- Seals the plain end of an extruded aluminium vacuum bar.
- Datum: the centre of the end face, 116 × 48 mm, with a 76 × 32 mm chamber in the middle.
- Threads in the bar: four M5, 15 mm deep, at x = ±46, y = ±16.
- A 2 mm rubber gasket of the bar's outline lies between and must be squeezed evenly to 1.6 mm.
- Vacuum of 0.8 bar pulls with about 195 N.
- No ports are needed at this end, and nothing passes close behind it. It is indoors, in carton dust.
- Three bars to a machine: 300 a year.

Only a lid is needed here, so it is a flat plate, laser cut from 6061-T6, drilled with four holes and anodised like its bar.

Its thickness has to keep the gasket pressed between screws 92 mm apart. Taken as a strip on that span, 12 mm under the 195 N of vacuum sees 195 × 92 / 8 over 48 × 12² / 6, about 2 MPa. So the vacuum hardly bends it. The rubber bends it more: squeezed by a fifth, it pushes back with about 1 MPa, which is 16 N/mm along the two long sides of 8 mm. That would bow a 6 mm plate outward by 5 × 16 × 92⁴ / (384 × 69,000 × 864), about 0.25 mm, or some 0.15 mm as the rubber eases, out of a squeeze of 0.4 mm. Such a plate would not press the gasket evenly to 1.6 mm. So it is 12 mm thick, which is eight times as stiff, and bows about 0.03 mm. How evenly the rubber is pressed midway along the long sides is to be tested.

The outline matches the bar, 116 × 48 mm, with 2 mm corners so that nothing catches. The holes are 5.5 mm, and are drilled, as they are too small to laser cut cleanly in 12 mm of plate. M5 × 25 screws pass 12 mm of plate and 1.6 mm of gasket and still have 11 mm in the bar. Their heads may stand proud, as nothing passes behind.

The part in FreeCAD (millimetres):

```python
"""Rear end. The origin is the centre of the face that lies on the gasket, 1.6 mm outside the bar's end face; z points away from the bar."""

import FreeCAD as App
import Part
from FreeCAD import Vector

CLEAR = {3: 3.4, 4: 4.5, 5: 5.5, 6: 6.6, 8: 9, 10: 11, 12: 13.5, 16: 17.5, 20: 22}

BAR_W = 116
BAR_H = 48
BAR_END_SCREWS = [(x, z) for x in (-46, 46) for z in (-16, 16)]
END_T = 12  # stiff enough that the squeezed gasket hardly bows it between the screws

part = Part.makeBox(BAR_W, BAR_H, END_T, Vector(-BAR_W / 2, -BAR_H / 2, 0))
corners = [e for e in part.Edges if e.BoundBox.ZLength > END_T / 2]
part = part.makeFillet(2, corners)

holes = [Part.makeCylinder(CLEAR[5] / 2, END_T + 2, Vector(x, y, -1)) for x, y in BAR_END_SCREWS]
part = part.cut(holes)

result = part
Part.show(result)
```
